Please design the seal between a robot joint's housing and its plastic cap. The housing is a barrel 116 mm across, cut off by a plane tilted 23° from square; its bare rim is 2.5 to 3.5 mm wide. The cap has a rebate whose floor stops 2 mm above that rim, measured square to it, and whose outer wall is 116.8 mm across at the floor, seen along the barrel. The floor is about 3 mm wide, but narrows to 1 mm where the rim is lowest. Four screws pull the cap onto fixed standoffs, so they don't set the squeeze. It must keep out dust and splashes to IP54, let the cap be opened for service, and press lightly on the plastic. 12,000 a year.

A soft cap on fixed stops wants a seal that yields easily, so this is closed-cell foam, 3 mm thick and squeezed by a third to the 2 mm gap.

It is cut flat with a steel-rule die, yet it lies on a sloping rim. A circle would not fit there: the cut stretches the barrel by 1/cos 23° one way. The outline is therefore an ellipse, 126.7 × 116.6 mm outside and 119.9 × 110.4 inside. Seen along the barrel it becomes a round ring 3.1 mm wide, about the width of the rim.

Its weak spot is the rim's lowest point, where the narrow floor presses only the outer 0.9 mm of the ring. The cap's designer is therefore asked to thicken the cap's wall inward there by 1 mm before its mould is cut, so that 1.9 mm is pressed. The extra runs out about 55° to either side, where the floor is wide enough by itself, and about 10 mm up the wall, which leans inward, so the mould's core still draws. The gasket suits the thicker wall as it is, since its ring reaches 3.1 mm inward.

Outside it clears the rebate's wall by 0.1 mm at the floor, so the wall centres it while the cap goes on. The plain ring has no holes, since the screws stand inside it.

The part in build123d (millimetres):

```python
"""Large gasket."""

import math
from types import SimpleNamespace
from build123d import *

RATIO = 101
EFFICIENCY = 0.8
TRACK = 0.05
LARGE = SimpleNamespace(
    name="Large", r=58, out=69, band=11, blend=4.5, mouth=55,
    rim=35, rim_slope=23, crown=67, crown_slope=7, crown_edge=9, skirt=59.5, skirt_lean=4.5, skirt_tip=2, bead=60.5,
    gear=25, screw=4, screws=12, gear_r=55, gear_circle=51, ring_r=42.5, ring_circle=38.5, pitch_r=32, race_r=44,
    gear_z=-59, race_z=-47, brim=3, web_z=-25, web=4, gear_screw=30, ring_screw=25,
    bearing="6805", shaft=12.5, step=11, snap_groove=12, bearing_r=18.5, bearing_w=7, inner_ring=14.4, preload=60, seal_r=16, nose_seal_r=14, seal_w=4,
    tube=8.5, tube_wall=1.5, guide="6703", guide_r=11.5, stator=44, air_gap=30.5, magnet_seat=15, hub=16, stack_z=-15.5, stack=18, end_turns=4.5,
    motor_nm=1.6, nm_per_amp=0.135, gear_nm=140, peak_nm=150, clutch_n=240, lead_in=1,
    sleeve_z=10, post_circle=47, post_angles=(45, 135, -135, -45), shield_angle=90, brake_angle=90, brake_circle=36, encoder=22.25, reader=18.4,
    board=52, way=34, way_width=14, lead_angle=180, lead_notch=8, bridge_angle=-90, bridge=39, motor_socket=28, plug_way=13, grip=3.6,
    bay=20, bay_angles=(90, 180, -90, 0), cap_posts=(16, 8, 8, 16), socket=(35, 12), bus_socket=(41, 21.5))
SMALL = SimpleNamespace(
    name="Small", r=38.5, out=50, band=7, blend=6, mouth=36.3,
    rim=29, rim_slope=18, crown=59, crown_slope=0, crown_edge=10, skirt=39, skirt_lean=3, skirt_tip=0, bead=40,
    gear=14, screw=3, screws=8, gear_r=35, gear_circle=32, ring_r=25, ring_circle=22, pitch_r=18, race_r=26,
    gear_z=-42, race_z=-33, brim=2, web_z=-18.5, web=3, gear_screw=20, ring_screw=20,
    bearing="6803", shaft=8.5, step=7.5, snap_groove=8.1, bearing_r=13, bearing_w=5, inner_ring=9.95, preload=30, seal_r=11.5, nose_seal_r=10.5, seal_w=3,
    tube=6, tube_wall=1, guide="6701", guide_r=9, stator=25, air_gap=15, magnet_seat=10, hub=9, stack_z=-9, stack=8, end_turns=4,
    motor_nm=0.3, nm_per_amp=0.09, gear_nm=14, peak_nm=28, clutch_n=60, lead_in=0.6,
    sleeve_z=6, post_circle=30, post_angles=(67.5, 180, -67.5), shield_angle=112.5, brake_angle=124, brake_circle=22, encoder=15, reader=11.2,
    board=34, way=18, way_width=10, lead_angle=-90, lead_notch=5, bridge_angle=-135, bridge=24.5, motor_socket=18.2, plug_way=10.5, grip=1.8,
    bay=14, bay_angles=(124, -135, 0), cap_posts=(8, 8, 8), socket=(22, 11), bus_socket=(21.5, 18.2))
SHIELD = 6
WAVE_SPRING = 1
RETAINER_NIP = 0.04
SNAP_RING = 1.2
STROKE = 2.5
STAR = 2
DISC = 1.5
FLAT = 0.75
CLUTCH_WASHER = 1
SPRING_FITTED = 4.5
BOARD_POST = 16
PLATE_POST = 10
PCB = 1.6
ENCODER = 2
ENCODER_HUB = 6.5
READ_GAP = 1.3
GUIDE_WIDTH = 4
GROMMET_LIP = 1.2
SLIDE_RING = 0.8
GASKET_FREE = 3
for s in (LARGE, SMALL):
    s.rated_nm = math.floor(min(s.motor_nm * RATIO * EFFICIENCY, s.gear_nm))
    s.amps = round(s.rated_nm / (RATIO * EFFICIENCY * s.nm_per_amp))
    s.face_z = -s.out + s.band / 2 + SLIDE_RING
    s.floor_z = s.web_z + s.web
    s.boss_z = s.race_z + s.gear_screw + 6
    s.washer_z = s.web_z + 0.5
    s.front_z = s.washer_z + WAVE_SPRING
    s.seal_z = s.web_z - s.seal_w
    s.hub_z = s.stack_z + (s.stack - s.hub) / 2
    s.pilot_z = s.gear_z + s.brim
    s.nose_z = s.pilot_z - s.seal_w
    s.cam_z = s.pilot_z + 1
    s.ring_seat_z = s.gear_z - 5.5
    s.deck_z = s.sleeve_z + SHIELD
    s.snap_z = s.deck_z + RETAINER_NIP
    s.rear_z = s.snap_z - s.bearing_w
    s.star_z = s.deck_z + SPRING_FITTED + STROKE
    s.board_z = s.deck_z + BOARD_POST
    s.clutch_z = s.snap_z + SNAP_RING + CLUTCH_WASHER
    s.disc_zs, s.snap_zs = (s.star_z - DISC, s.star_z + STAR), (s.snap_z, s.star_z + STAR + DISC)
    s.shaft_top = s.board_z - READ_GAP
    s.motor_ring_z = s.shaft_top - ENCODER
    s.output_ring_z = s.board_z + PCB + READ_GAP
    s.guide_z = s.output_ring_z + ENCODER_HUB + 0.7
    s.tube_top = s.guide_z + GUIDE_WIDTH
    s.grommet_z = s.tube_top + GROMMET_LIP + 0.8
    s.plate_z = s.board_z + PCB + PLATE_POST
    s.tail, s.tube_seat, s.port_grommet = s.shaft - 1, s.tube + 0.5, s.board - 5
    s.flat, s.flat_z = s.shaft - TRACK - FLAT, s.disc_zs[0] - 0.5
    s.retainer_circle, s.retainer_angles = s.bearing_r + 4, [s.brake_angle + a for a in (60, 180, 300)]
    s.shield_angles = (s.shield_angle, -s.shield_angle)
    s.screw_angles = [(k + 0.5) * 360 / s.screws for k in range(s.screws)]
LARGE.recess_z, SMALL.recess_z = -LARGE.out + 2.2, -SMALL.out + 1


def cos(angle):
    return math.cos(math.radians(angle))


def gasket_ovals(s):
    """Half axes of the gasket's outer and inner edge."""
    return [(r / cos(s.rim_slope), r) for r in (s.r + 0.3, s.r - 2.8)]


s = LARGE

outer, inner = gasket_ovals(s)
with BuildPart() as part:
    with BuildSketch():
        Ellipse(*outer)
        Ellipse(*inner, mode=Mode.SUBTRACT)
    extrude(amount=GASKET_FREE)

result = part.part
```
